A toy that listens and talks at once must keep its own speaker out of its microphone. This part holds the microphone behind a hole in the chest and seals it there.
- Datum: floor of a round socket inside the chest; depths run inward.
- Socket: 7.95 mm across at the floor, opening slightly, 4.6 mm deep.
- The sound hole in the middle of the floor is a funnel, 4 mm wide at the floor. Keep it clear.
- Microphone: a capsule 6 mm across and 2.7 mm high, its front to the hole and two wires at its back.
- It is pushed in by hand, without glue, and has to stay put in a fall of 300 g; the capsule weighs 0.3 g.
- Knocks on the shell should reach the capsule weakened.
- Quantity: 60,000 a year.

Sealing, holding and damping all ask for soft rubber, so one silicone cup does the three jobs. It is pressed in a mould.

Outside it measures 8.2 mm, 0.25 mm more than the socket's floor, so it grips and seals when pushed home. A 0.3 mm chamfer helps it in. The bore is 5.7 mm, 0.3 mm under the capsule, and closes round it.

The floor is 1.2 mm thick and keeps the capsule off the hard shell. Its 4 mm hole continues the funnel at full width. Above the capsule a lip stands in by 0.3 mm and holds it; in a fall it has to stop only 0.0003 x 300 x 9.81 = 0.9 N. The lip is soft enough to strip off the mould's core. The back stays open for the wires, and the height of 4.6 mm ends level with the socket.

The part in FreeCAD (millimetres):

```python
"""Microphone boot."""

import FreeCAD as App
import Part
from FreeCAD import Vector

LEAD_IN = 0.3
MIC_H = 2.7
MIC_FUNNEL = 4
BOOT_D, BOOT_BORE, BOOT_H, BOOT_FLOOR = 8.2, 5.7, 4.6, 1.2

bore, lip, port = BOOT_BORE / 2, BOOT_FLOOR + MIC_H, MIC_FUNNEL / 2
points = [
    (port, 0),
    (BOOT_D / 2 - LEAD_IN, 0),
    (BOOT_D / 2, LEAD_IN),
    (BOOT_D / 2, BOOT_H),
    (bore - 0.3, BOOT_H),
    (bore - 0.3, lip),
    (bore, lip),
    (bore, BOOT_FLOOR),
    (port, BOOT_FLOOR),
]
profile = Part.Face(Part.makePolygon([Vector(x, 0, z) for x, z in points + points[:1]]))
boot = profile.revolve(Vector(0, 0, 0), Vector(0, 0, 1), 360)

result = boot
Part.show(result)
```
